The flight controller of a small drone lives in a two-part housing. This is the lower part. Datum: centre of the housing's underside.

- The board is 74.4 x 46.4 mm with 2.5 mm corners, and 1.6 mm thick. Its underside is bare and lies 3.5 mm above the datum. Holes of 2.4 mm are at (±33, ±20).
- The cover is 78 x 50 mm outside with 4 mm corners. Its rim begins at 4.3 mm, and its own bosses press on the board.
- Tapping screws of 2.2 x 9.5 mm, with heads 4.2 mm across and 1.8 mm high, come from below, pass the board and bite in the cover.
- The underside is taped to a sprung plate, and nothing may stand below it.
- The board must be clamped firmly, as it carries the motion sensors.
- Light: it rides on soft dampers with little mass to spare.
- 300 a year.

A shallow tray does the job, 78 x 50 mm to match the cover and 4 mm high. At 300 a year I print it in PA12, open side up, with 1.5 mm floor and walls to keep it light.

Four 6.4 mm bosses rise to 3.5 mm and carry the board. The rim stops at 4 mm, 0.3 mm below the cover's. The two rims therefore never meet, and the screws' full force goes through the bosses and clamps the board.

Inside the walls the tray is 75 x 47 mm, which leaves 0.3 mm round the board.

Each boss has a 2.4 mm hole and, from below, a recess 4.6 mm wide and 2 mm deep. The 1.8 mm screw heads disappear in it, and the underside stays flat. Its outer edge has a 0.8 mm chamfer.

The model, in FreeCAD:

```python
"""Autopilot base."""

import FreeCAD as App
import Part
from FreeCAD import Vector

PILOT, PILOT_WALL, PILOT_SEAM = (78, 50, 14), 1.5, 4
PILOT_SCREWS = [(x, y) for x in (-33, 33) for y in (-20, 20)]


def slab(size, thickness, z, radius):
    """A rectangle at height z."""
    box = Part.makeBox(size[0], size[1], thickness, Vector(-size[0] / 2, -size[1] / 2, z))
    corners = [e for e in box.Edges if abs(e.CenterOfMass.z - z - thickness / 2) < 0.001]
    return box.makeFillet(radius, corners)


base = slab(PILOT, PILOT_SEAM, 0, 4)
base = base.makeChamfer(0.8, [e for e in base.Edges if abs(e.CenterOfMass.z) < 0.001])
base = base.cut(slab((PILOT[0] - 2 * PILOT_WALL, PILOT[1] - 2 * PILOT_WALL), PILOT_SEAM, PILOT_WALL, 2.5))

posts = [Part.makeCylinder(3.2, PILOT_SEAM - 0.5, Vector(x, y, 0)) for x, y in PILOT_SCREWS]
base = base.multiFuse(posts).removeSplitter()
for x, y in PILOT_SCREWS:
    base = base.cut(Part.makeCylinder(1.2, PILOT_SEAM + 2, Vector(x, y, -1)))
    base = base.cut(Part.makeCylinder(2.3, 3, Vector(x, y, -1)))

result = base
Part.show(result)
```
